- Job: joins a toy robot's side frame to a sloping strut that carries its controller and lifting arm.
- Datum: the motor pin's axis, and the middle of an 8 mm layer. Pins run along z.
- Pins: motor pin at (0, 0), frame pin at (16, 0), strut pin at (16, 8) mm.
- Each pin has a 4.89 mm shank. Its 5.2 mm bead springs out 7.1 to 7.9 mm past the joint plane where it enters. The frame pin has a 6 mm collar reaching 0.85 mm past that plane.
- The first two enter from −z, the strut pin from +z. Joint planes are at z = ±4.
- Room: frame at z = −4.1, strut at +4.1, turning tyre at +5. Beam ends of 3.8 mm radius are centred at (−16, 0) and (11.2, 14.4) in the same layer.
- Load: 10 N at the strut pin, in the plane. A child also pulls that pin out along z.
- Dry rooms; 200,000 a year.

Three pins set an L: one leg along x, and a short one up to the strut. I make it a beam 7.6 mm wide and 7.8 mm thick, which leaves 0.2 mm to the frame and strut and 1.1 mm to the tyre.

All round holes are 4.85 mm, with 6.2 mm recesses 0.8 mm deep at both faces. Beads arrive from both sides, so both faces need them. Two pins hold the beam while a child pulls the third.

The long leg runs on to x = −8, where it ends in a cross hole that this joint leaves empty. Both ends of the L stop 0.4 mm short of the neighbouring beams.

The strut's 10 N at 8 mm makes 80 N mm. Through a hole the section modulus is about 51 mm³, so the stress is 1.6 MPa and ABS is ample.

It is injection moulded and parted on its middle plane, where core pins from both halves meet. Waisted pockets between the holes keep the walls even.

The model, in CadQuery:

```python
"""Angle beam 4x2. The origin is on the cross hole's axis, so the motor pin is at x = 8 here."""

from math import cos, radians, sin, tan
import cadquery as cq

PITCH = 8
BEAM_T = 7.8
BEAM_W = 7.6  # 7.4 leaves too thin a rim round the recess
HOLE_D, RECESS_D, RECESS_DEPTH = 4.85, 6.2, 0.8
POCKET_L, POCKET_W, POCKET_DEPTH = 2.2, 5.3, 2.9
CROSS_D, CROSS_RIB = 4.7, 1.8
DRAFT = 0.6


def polar(centre, radius, angle):
    return centre[0] + radius * cos(radians(angle)), centre[1] + radius * sin(radians(angle))


def post(diameter, start, end, angle=DRAFT):
    """A round post or hole along Z that has its diameter at start, and widens toward end."""
    length = abs(end - start)
    return cq.Solid.makeCone(
        diameter / 2,
        diameter / 2 + length * tan(radians(angle)),
        length,
        cq.Vector(0, 0, start),
        cq.Vector(0, 0, end - start),
    )


def bar(length, width, angle=DRAFT):
    """A straight bar along X that has its width at z = 0, and widens toward the beam's upper face."""
    top = width + BEAM_T * tan(radians(angle))
    return (
        cq.Workplane("YZ")
        .polyline([(-width / 2, 0), (width / 2, 0), (top / 2, BEAM_T / 2), (-top / 2, BEAM_T / 2)])
        .close()
        .extrude(length)
    )


def cross_core():
    """Half of a cross hole: tight at z = 0, opening toward the beam's upper face."""
    rib = bar(2 * CROSS_D, CROSS_RIB).translate((-CROSS_D, 0, 0))
    return (
        rib.union(rib.rotate((0, 0, 0), (0, 0, 1), 90))
        .intersect(cq.Workplane(obj=post(CROSS_D, 0, BEAM_T / 2)))
        .val()
    )


def pin_core():
    """Half of a pin hole, from the beam's middle through its recess."""
    floor = BEAM_T / 2 - RECESS_DEPTH
    recess = post(RECESS_D - 0.04, floor, BEAM_T / 2 + 0.2, 1.5)
    return cq.Workplane(obj=post(HOLE_D, 0, floor)).union(cq.Workplane(obj=recess)).val()


def pocket():
    """The waisted pocket between two holes, in a beam's upper face."""
    waist = (
        cq.Workplane("YX", origin=(0, 0, BEAM_T / 2))
        .rect(POCKET_W, POCKET_L)
        .extrude(POCKET_DEPTH, taper=DRAFT)
    )
    rim = cq.Workplane(obj=post(BEAM_W, BEAM_T / 2, BEAM_T / 2 - POCKET_DEPTH))
    for x in (-PITCH / 2, PITCH / 2):
        waist = waist.cut(rim.translate((x, 0, 0)))
    return waist.val()


legs = [(0, 3), (90, 1)]
cross_ends = (0,)

corner = (0, 0)
holes, pockets = [cq.Location(cq.Vector(0, 0, 0))], []
beam_end = post(BEAM_W, 0, BEAM_T / 2, -DRAFT)
part = cq.Workplane(obj=beam_end)
for heading, length in legs:
    leg = cq.Location(cq.Vector(*corner, 0), cq.Vector(0, 0, 1), heading)
    corner = polar(corner, length * PITCH, heading)
    holes += [leg * cq.Location(cq.Vector((n + 1) * PITCH, 0, 0)) for n in range(length)]
    pockets += [leg * cq.Location(cq.Vector((n + 0.5) * PITCH, 0, 0)) for n in range(length)]
    part = part.union(cq.Workplane(obj=bar(length * PITCH, BEAM_W, -DRAFT).val().moved(leg)))
    part = part.union(cq.Workplane(obj=beam_end).translate((*corner, 0)))

for n, place in enumerate(holes):
    core = cross_core() if n in cross_ends else pin_core()
    part = part.cut(cq.Workplane(obj=core.moved(place)))
for place in pockets:
    part = part.cut(cq.Workplane(obj=pocket().moved(place)))

result = part.mirror("XY", union=True)
```
